The mower's front casters stand out beside its tub, and this arm carries one of them. The datum is the caster's vertical swivel axis, at the arm's middle height.

The stem turns in two flanged bushes, 14 mm outside and 12 long, with flanges 20 mm across. The faces they sit on are 40 mm apart. A sensor cap with a 38.2 mm bore slips 2.5 mm over the top end; its 3.5 mm tapping screw stands 27 mm behind the axis.

The tub's seat is a vertical face 62 mm inboard, centred 108 mm behind the axis. It has a 10 mm spigot standing 3 mm proud, and four 4.2 mm screws at ±14 mm along and ±10 mm up. The other side of the mower is a mirror image.

Worst load: the whole mower, 150 N, on one roller, up to 29 mm from the axis. We need 6,000 a year, as cheaply as possible.

The two sides are mirrored, so I make the arm's mating faces alike above and below its middle. Turned over, it fits the other side, and one mould does for both. Glass-filled nylon gives the stiffness.

The arm is 40 mm high and 24 mm wide. A 2.8 mm middle web, 3 mm chords and slanting struts replace a solid bar, which would sink and warp. Where the arm meets its gusset, the load's lever is 99 mm: 150 × 99 × 20 / 49,400 = 6 MPa in the chords.

Struts land 4 mm apart on the chords, so no junction is thick. The foot is 3.5 mm thick, with a hole for the tub's spigot, which centres the arm; the four screws set its angle.

The bore for both bushes is reamed through in one pass, which keeps them in line. Pilots for the cap's screw are moulded into both faces, as either may be on top.

CAD program (build123d, mm):

```python
"""Outrigger."""

import math
from build123d import *

DRAFT = 1
COVE = 1.5
THIN_COVE = 1.2
SWIVEL_X = 348
SWIVEL_Y = 209
BUSH_D = 14
OUTRIGGER_H = 40
OUTRIGGER_W = 24
HEAD_D = 38
TRUSS_NODES = [-16, -34, -50, -68, -84]
NODE_GAP, END_GAP = 4, 5  # struts land so far from each other and from the end walls, so that no node is thick
HEAD_RIBS, HEAD_BOSS_D = [TRUSS_NODES[0], 0, 14, 26], 19.6
ROOT_X, ROOT_SCREWS = 240, [(x, z) for x in (-14, 14) for z in (-10, 10)]
CAP_SCREW_X = -27
SEAT_Y = 147


def tan(degrees):
    return math.tan(math.radians(degrees))


def outline(points, plane=Plane.XY):
    """A flat face inside straight lines."""
    return plane * Face(Wire.make_polygon([Vector(*p) for p in points]))


def half_section(profile):
    """A flat face inside straight lines; a point's third number rounds its corner."""
    face = outline([point[:2] for point in profile])
    for r, z, radius in (point for point in profile if point[2:]):
        face = face.fillet_2d(radius, [face.vertices().sort_by_distance((r, z, 0))[0]])
    return face


def turned(profile, at=(0, 0, 0)):
    """A half section of (radius, z) points, revolved about z."""
    return Pos(*at) * Solid.revolve(Plane.XZ * half_section(profile), 360, Axis.Z)


def cone(d, z0, z1, draft=0, at=(0, 0)):
    """A round pin or boss, d across at z0, that narrows toward z1."""
    return turned([(0, z0), (d / 2, z0), (d / 2 - abs(z1 - z0) * tan(draft), z1), (0, z1)], (*at, 0))


def block(x0, x1, y0, y1, z0, z1):
    return Solid.make_box(abs(x1 - x0), abs(y1 - y0), abs(z1 - z0), Plane((min(x0, x1), min(y0, y1), min(z0, z1))))


def inset(points, by):
    """The corners of an anticlockwise outline whose sides have moved inward."""
    corners = []
    for before, here, after in zip(points[-1:] + points[:-1], points, points[1:] + points[:1]):
        u, v = (Vector(*here) - Vector(*before)).normalized(), (Vector(*after) - Vector(*here)).normalized()
        step = Vector(-u.Y - v.Y, u.X + v.X) * (by / (1 + u.dot(v)))
        corners.append((here[0] + step.X, here[1] + step.Y))
    return corners


def tapered(points, z0, z1, draft=DRAFT):
    """An anticlockwise outline at z0, whose walls lean in toward z1."""
    top = inset(points, abs(z1 - z0) * tan(draft))
    rings = [[(*p, z0) for p in points], [(*p, z1) for p in top]]
    sides = [outline([rings[0][k - 1], rings[0][k], rings[1][k], rings[1][k - 1]]) for k in range(len(points))]
    return Solid(Shell([*sides, *map(outline, rings)])).fix()


def edges_at(shape, z):
    """The edges that lie level at that height."""
    return [edge for edge in shape.edges() if all(abs((edge @ t).Z - z) < 0.01 for t in (0, 0.3, 1))]


def creases(shape, but_at):
    """The sharp edges of a solid, but for those that lie level at one height."""
    faces_of, level = {}, edges_at(shape, but_at)
    for face in shape.faces():
        for edge in face.edges():
            faces_of.setdefault(edge, []).append(face)
    return [edge for edge, faces in faces_of.items() if edge not in level and faces[0].normal_at(edge @ 0.5).get_angle(faces[-1].normal_at(edge @ 0.5)) > 45]


def pocket_core(solid, radius, mouth):
    """What is cut out for a pocket that opens at the height mouth, with round corners."""
    return solid.fillet(radius, creases(solid, mouth))


SIDEWAYS = Rot(-90, 0, 0)  # turns z to the left


def root_pocket():
    x, half = ROOT_X - SWIVEL_X, OUTRIGGER_H / 2 - 3.6
    return SIDEWAYS * pocket_core(tapered([(x - 21, -half), (x + 21, -half), (x + 21, half), (x - 21, half)], SEAT_Y - SWIVEL_Y + 3.5, 30, -0.6), COVE, 30)


def outrigger_blank():
    """As it is moulded: its mating faces are alike above and below its middle, so that it serves both sides."""
    half, side, foot, x = OUTRIGGER_H / 2, OUTRIGGER_W / 2, SEAT_Y - SWIVEL_Y, ROOT_X - SWIVEL_X
    edge = half - 1.7
    first, last = TRUSS_NODES[0], TRUSS_NODES[-1]
    landing = lambda at, s: at + s * (END_GAP if at in (first, last) else NODE_GAP / 2)
    struts = [(landing(x0, -1), landing(x1, 1))[::(-1) ** k] for k, (x0, x1) in enumerate(zip(TRUSS_NODES, TRUSS_NODES[1:]))]  # where each meets the two chords
    bars = [(first, first), *struts, (last, last)]
    cells = [[(rear[1], -edge), (front[1], -edge), (front[0], edge), (rear[0], edge)] for front, rear in zip(bars, bars[1:])]
    cells += [[(x0, z0), (x1, z0), (x1, z0 + edge), (x0, z0 + edge)] for x0, x1 in zip(HEAD_RIBS, HEAD_RIBS[1:]) for z0 in (-edge, 0)]
    boss = SIDEWAYS.inverse() * cone(HEAD_BOSS_D, -half, half)
    cell_core = lambda cell, s: SIDEWAYS * pocket_core((tapered(inset(cell, 1.3), s * 1.4, s * 30, -0.6) - boss).solid(), THIN_COVE, s * 30)
    gusset_bay = [(last, -edge), (TRUSS_NODES[-3], -edge), (TRUSS_NODES[-3], edge), (last, edge)]
    with BuildPart() as arm:
        with BuildSketch(Plane.XY.offset(-half)):
            Polygon((0, side), (x - 24.5, side), (x - 25, 0), (x - 24.3, foot), (x + 24.3, foot), (x + 24.7, -28), (x + 38, -side), (0, -side), align=None)
            Circle(HEAD_D / 2)
        extrude(amount=OUTRIGGER_H)
        add([cell_core(cell, s) for cell in cells for s in (1, -1)] + [root_pocket()], mode=Mode.SUBTRACT)
        add(cell_core(gusset_bay, -1) & block(x, 0, -side, foot, -half, half), mode=Mode.SUBTRACT)  # the last strut ends square, and only the chords carry the gusset
        add(cone(7, -half, half, 0, (CAP_SCREW_X, 0)))
        bore = [(0, 0), (6.5, 0), (6.7, half - 0.8), (7.5, half), (0, half)]
        add([turned([(r, s * z) for r, z in bore]) for s in (1, -1)] + [cone(2.95, s * half, 0, 0.5, (CAP_SCREW_X, 0)) for s in (1, -1)], mode=Mode.SUBTRACT)
        add([SIDEWAYS * cone(4.5, foot - 1, foot + 5, 0, (x + u, v)) for u, v in ROOT_SCREWS] + [SIDEWAYS * cone(10.2, foot - 1, foot + 5, 0, (x, 0))], mode=Mode.SUBTRACT)
    return arm.part


with BuildPart() as arm:
    add(outrigger_blank())
    Hole(BUSH_D / 2)  # reamed H7 in one pass, for both bushes

result = arm.part
```
